Coils are wound directly onto the teeth of a motor's stator. At each end of the stack, something must keep the wire off the steel edges and hold the coil heads in place.

Measured from the stack's end face and the motor's axis, in mm:
- Twelve parallel-sided teeth, 16 wide, every 30°. Stator bore 116.
- Slots reach 77.1 from the axis. Their paper liners stand 3 beyond the stack.
- Each coil has ten turns of five 1.18 wires. Its head is about 10 high and lies between radii 62.6 and 73.4.
- A rotor 114 across passes through the bore. The stack enters a housing whose bore narrows to 169.
- The nearest fixed part is 27 beyond the stack.
- Winding up to 150 °C, then impregnated with resin; 400 V supply.
- 6,000 a year.

Twelve separate caps would mean twelve pieces to place before winding. One moulded ring covers all the teeth and is held down by the winding. PPS with 40% glass stays stiff enough at 150 °C and stands the resin cure.

Each tooth gets a saddle 16 mm wide and 4 mm high, so the wire turns above the 3 mm liner cuffs. Its top edges are rounded to 1.5 mm to spare the enamel.

Fences 13 mm high stand on both sides of the coil heads. The inner ones begin just under 60 mm from the axis, clear of the rotor. The outer one is a continuous wall from a radius of 77.7 mm, just outside the slots, and ties the saddles together. The 164 mm foot passes the 169 mm housing bore with 2.5 mm to spare on each side. The back is flat, so the mould parts there, and the fences taper for release.

CAD program (CadQuery, mm):

```python
"""End insulator."""

import cadquery as cq

SLOTS = 12
TOOTH_W = 16
SADDLE_H, SADDLE_R, FENCE_AT, FENCE_H, FENCE_T = 4, 1.5, 60, 13, 2
INSULATOR_D, INSULATOR_BORE, INSULATOR_T = 164, 155.4, 2


def half_section(*points):
    """The half section of a round piece, from (radius, z)."""
    return cq.Workplane("XZ").polyline(points).close()


wall = INSULATOR_BORE / 2
saddle = (
    cq.Workplane("XY", origin=(FENCE_AT - 1, 0, 0))
    .box(wall - FENCE_AT + 2, TOOTH_W, SADDLE_H, centered=(False, True, False))
    .edges("|X and >Z")
    .fillet(SADDLE_R)
)
fence = (
    cq.Workplane("XY")
    .center(FENCE_AT + FENCE_T / 2, 0)
    .rect(FENCE_T + 0.4, TOOTH_W - 0.4)
    .extrude(FENCE_H, taper=1)
)
tooth = saddle.union(fence)

insulator = half_section(
    (wall, 0),
    (INSULATOR_D / 2, 0),
    (INSULATOR_D / 2, INSULATOR_T),
    (wall + FENCE_T + 0.4, INSULATOR_T),
    (wall + FENCE_T + 0.2, FENCE_H),
    (wall + 0.2, FENCE_H),
).revolve(360, (0, 0, 0), (0, 1, 0))
for i in range(SLOTS):
    insulator = insulator.union(tooth.rotate((0, 0, 0), (0, 0, 1), i * 360 / SLOTS))

result = insulator
```
